On a lunar lander, each payload deck hangs at its outer edge from sloping tubes, and this part holds the upper end of one tube on an upright panel. The tube is 14 mm in outside diameter with a 2 mm wall. Its centre line meets the panel's face at the datum point, at 54.2 degrees to the face. The panel is 26 mm thick and can take M5 threads. At 6 g the tube pulls with about 2.2 kN. Eight parts are needed a year, and tube and part must come apart again for service.

The pull leans away from the panel, so a careless foot would pry its screws out. Here the socket's axis passes through the point midway between the two M5 screws, and both share the load evenly. They sit 16 mm to either side, on ears 6 mm thick, where their 8.5 mm heads just clear the 22 mm wide body.

The block is milled from 6061-T6, since the slanted socket and flat foot need accurate angles and eight pieces don't justify a casting. The socket is 14.5 mm wide and 22 mm deep. A cross hole tapped M5 takes a long set screw through both walls of the tube. Each side of the screw carries 1.1 kN, or 110 MPa on the 2 mm tube wall, and undoing it frees the tube. The body reaches at least 13 mm to either side of the tube's centre line there, which leaves more than 5 mm of thread on each side of the tube.

CAD program (FreeCAD, mm):

```python
"""Panel block."""

import math
import FreeCAD as App
import Part
from FreeCAD import Vector

tan = lambda degrees: math.tan(math.radians(degrees))
X, Y, Z = Vector(1, 0, 0), Vector(0, 1, 0), Vector(0, 0, 1)
SIDES = (1, -1)
CLEAR = {3: 3.4, 4: 4.5, 5: 5.5, 6: 6.6, 8: 9, 10: 10.5, 12: 13.5}
SKIN_T = 1
PLATE_T = 25
PANEL_HALF = (PLATE_T + SKIN_T) / 2
DECK_TOP = 1260
STAY_SOCKET = 14.5
STAY_TOP = (632, 1622)
STAY_FOOT = (1024, 752)
PANEL_BLOCK_W, PANEL_BLOCK_REACH, PANEL_BLOCK_GRIP, PANEL_BLOCK_EAR, PANEL_BLOCK_SCREW = 22, 36, 22, 6, 16


def at(point, way=Z):
    return App.Placement(Vector(*point), App.Rotation(Z, way))


def stay_line(side):
    """From the panel's face to the deck's top, in the panel's frame."""
    return Vector(STAY_TOP[0], side * PANEL_HALF, STAY_TOP[1]), Vector(STAY_FOOT[0], side * STAY_FOOT[1], DECK_TOP)


STAY_RUN = stay_line(1)[1] - stay_line(1)[0]
STAY_TO_PANEL = 90 - math.degrees(STAY_RUN.getAngle(Y))
PANEL_BLOCK_HOLES = [at((0, side * PANEL_BLOCK_SCREW, PANEL_BLOCK_EAR)) for side in SIDES]
PANEL_BLOCK_AXIS, PANEL_BLOCK_HALF = App.Placement(Vector(0, 0, 0), App.Rotation(Y, 90 - STAY_TO_PANEL)), 13
PANEL_BLOCK_LOCK = PANEL_BLOCK_AXIS * at((-PANEL_BLOCK_HALF, 0, PANEL_BLOCK_REACH - PANEL_BLOCK_GRIP / 2), X * -1)


def drill(part, places, d, depth, through=True):
    """Drills into the part. A blind hole ends in the drill's point."""
    if through:
        tool = Part.makeCylinder(d / 2, depth + 2.5, Vector(0, 0, -depth - 1))
    else:
        point = d / 2 / tan(59)
        tool = Part.makeCylinder(d / 2, depth + 1.5, Vector(0, 0, -depth))
        tool = tool.fuse(Part.makeCone(0, d / 2, point, Vector(0, 0, -depth - point)))
    for p in places:
        part = part.cut(tool.transformed(p.toMatrix()))
    return part


low, top = (PANEL_BLOCK_AXIS.multVec(Vector(side * PANEL_BLOCK_HALF, 0, PANEL_BLOCK_REACH)) for side in SIDES)
heel, toe = top.x - (top.z - PANEL_BLOCK_EAR) / tan(STAY_TO_PANEL), 24

outline = [(heel, 0), (toe, 0), (low.x, low.z), (top.x, top.z), (heel, PANEL_BLOCK_EAR), (heel, 0)]
profile = Part.Face(Part.makePolygon([Vector(x, -PANEL_BLOCK_W / 2, z) for x, z in outline]))
part = profile.extrude(Vector(0, PANEL_BLOCK_W, 0))

ear_w = 2 * PANEL_BLOCK_SCREW + 11
ears = Part.makeBox(toe - heel, ear_w, PANEL_BLOCK_EAR, Vector(heel, -ear_w / 2, 0))
part = part.fuse(ears).removeSplitter()

part = drill(part, [PANEL_BLOCK_AXIS * at((0, 0, PANEL_BLOCK_REACH))], STAY_SOCKET, PANEL_BLOCK_GRIP, through=False)
part = drill(part, PANEL_BLOCK_HOLES, CLEAR[5], PANEL_BLOCK_EAR)
part = drill(part, [PANEL_BLOCK_LOCK], 5, 31)

result = part
Part.show(result)
```
